A rotor shaft of 1.47 mm leaves the end of a drone's arm through the part you are to design. It holds the shaft's upper bush and keeps the motor from creeping toward the gear.

Datum: rotor axis at the arm's top face, x outward, z up. The arm's roof is 1.1 mm thick, with a 14 mm hole; under it the pod's inner radius is 7.95 mm. The bush is 3 mm in diameter and lies from z -2 to 0. The gear below it has its back at z -2.5 and a radius of 7.55 mm. The rotor's hub turns above z 2.

The motor's front face is at x -10, with its axis at z -5.6. Its pinion, 4.1 mm in diameter, starts at x -8.5. In the narrower arm the channel there is 7.3 mm wide at its open edge and narrows to 6.94 mm under the roof. A floor closes it later at z -9.7, as far as x -9.3.

Full throttle lifts 0.4 N through the gear's hub and the bush, at 8,800 rpm. The motor needs air. 800,000 a year, for all arms alike.

Lift pushes the bush upward, so the part goes in from below and a flange of 7.8 mm radius bears on the underside of the roof. No screw or glue carries the load. The floor that closes the arm later keeps the part from dropping.

It is moulded in ABS. Its 14.09 mm disc and six crush ribs, up to 0.15 mm proud of the hole's radius, centre it in the roof. The bush is pressed into a bore with three crush ribs, up to a shoulder with a 2.3 mm hole for the shaft. A ring round the shaft ends at z 1.7, 0.3 mm under the hub.

A tail reaches down in front of the motor to z -9.7 and stands on the end of the floor, with the 0.5 mm of its foot next to the motor. It is 1.4 mm thick, forked round the pinion, and stops the can 0.05 mm from its face. At 6.88 mm wide it fits the narrower arm too, with 0.04 mm to spare on each side under the roof, so one mould serves all four.

Four curved slots let air through.

The model, in CadQuery:

```python
"""Pod cap. Goes in from below, so that its flange takes the lift. Its forked tail stops the motor and stands on the pod's base; a push on it goes through the wheel's hub to the lower bush."""

import math
import cadquery as cq

WALL = 1.1
DRAFT = 1
CORNER_R = WALL / 2
ARM_W = {"front": 11, "rear": 9.1}
ARM_H, POD_D = 10.8, 18.1
CAP_D = 14
CAP_RIB_D, CAP_RIB_OUT = 0.9, 0.15  # crush ribs that centre the cap
MOTOR_X = -10
MOTOR_Z = -5.6
MODULE = 0.3
PINION_TEETH = 11
SHAFT_HOLE = 2.3
PRESS = 0.03
CRUSH = 0.09
BUSH_D = 3
BUSH_L = 2
BUSH_Z = (-9.7, -2)


def lean(height, draft=DRAFT):
    return height * math.tan(math.radians(draft))


def mirrored(points):
    """A left half outline with its right half."""
    return [*points, *[(-x, y) for x, y in reversed(points) if x]]


def rib(x0, x1, y0, y1, z0, z1, draft=0.6):
    plane = cq.Plane(((x0 + x1) / 2, (y0 + y1) / 2, z0), (1, 0, 0), (0, 0, z1 - z0))
    return cq.Workplane(plane).rect(x1 - x0, y1 - y0).extrude(abs(z1 - z0), taper=draft)


def peg(z0, z1, d, draft=0.6):
    """A round boss or core pin: diameter d at z0, narrowing toward z1."""
    h = z1 - z0
    return cq.Solid.makeCone(d / 2, d / 2 - lean(h, draft), h, cq.Vector(0, 0, z0))


def crush_seat(z0, z1, d):
    """A bore with a lead-in and three crush ribs, for a smooth part of diameter d."""
    base = cq.Workplane("XY", origin=(0, 0, z0))
    flats = base.polygon(3, 2 * (d - CRUSH)).extrude(z1 - z0)
    bore = base.circle((d - PRESS) / 2).extrude(z1 - z0).intersect(flats)
    return bore.union(cq.Workplane(obj=peg(z0, z0 + 0.3, d - PRESS + 0.4, 40)))


def turned(points, angle=360):
    """An outline in radius and z, revolved evenly about +x."""
    solid = cq.Workplane("XZ").polyline(points).close().revolve(angle, (0, 0, 0), (0, 1, 0))
    return solid.rotate((0, 0, 0), (0, 0, 1), -angle / 2)


def channel(kind):
    """Half the width of what closes the arm's channel."""
    return ARM_W[kind] / 2 + lean(ARM_H) - WALL - 0.1


PITCH_R = MODULE * PINION_TEETH / 2

x, half, fork = MOTOR_X + 0.05, channel("rear") - 0.1, PITCH_R + 0.6
r, flange, seat = (CAP_D + CRUSH) / 2, POD_D / 2 - WALL - 0.15, BUSH_Z[1] + BUSH_L

cap = turned([
    (SHAFT_HOLE / 2, seat), (SHAFT_HOLE / 2, seat + 1), (2.6, seat + 1), (2.7, 1.7), (3.5, 1.7), (3.7, 0.5),
    (r - 0.4, 0.5), (r, 0.1), (r, -WALL), (flange, -WALL), (flange, -2 * WALL), (r - 1.1, -2 * WALL),
    (r - 1.2, -0.6), (BUSH_D / 2 + 1.2, -0.6), (BUSH_D / 2 + 1.1, BUSH_Z[1] + 0.15), (1.3, BUSH_Z[1] + 0.15), (1.3, seat),
])

tail = (
    cq.Workplane("YZ", origin=(x, 0, 0))
    .polyline(mirrored([(half - CORNER_R, -WALL), (half, -WALL - CORNER_R), (half, -2 * WALL)]))
    .close()
    .extrude(1 - r - x)
)
cap = cap.union(tail).union(rib(x, x + 1.4, -half, half, -1.5 * WALL, WALL - ARM_H, 0.8))

crush_rib = peg(-WALL, 0, CAP_RIB_D, 6)
cap = cap.union(
    cq.Workplane("XY")
    .polarArray((CAP_D - CAP_RIB_D) / 2 + CAP_RIB_OUT, 30, 360, 6)
    .eachpoint(lambda loc: crush_rib.moved(loc))
)

cap = cap.cut(rib(x - 1, x + 2, -fork, fork, -ARM_H, MOTOR_Z + fork, 0.8))
cap = cap.cut(crush_seat(BUSH_Z[1] + 0.15, seat, BUSH_D))

cap_slot = turned([(4.1, -3), (5.2, -3), (5.2, 3), (4.1, 3)], 50)
for angle in (0, 90, 180, 270):
    cap = cap.cut(cap_slot.rotate((0, 0, 0), (0, 0, 1), angle))

result = cap
```
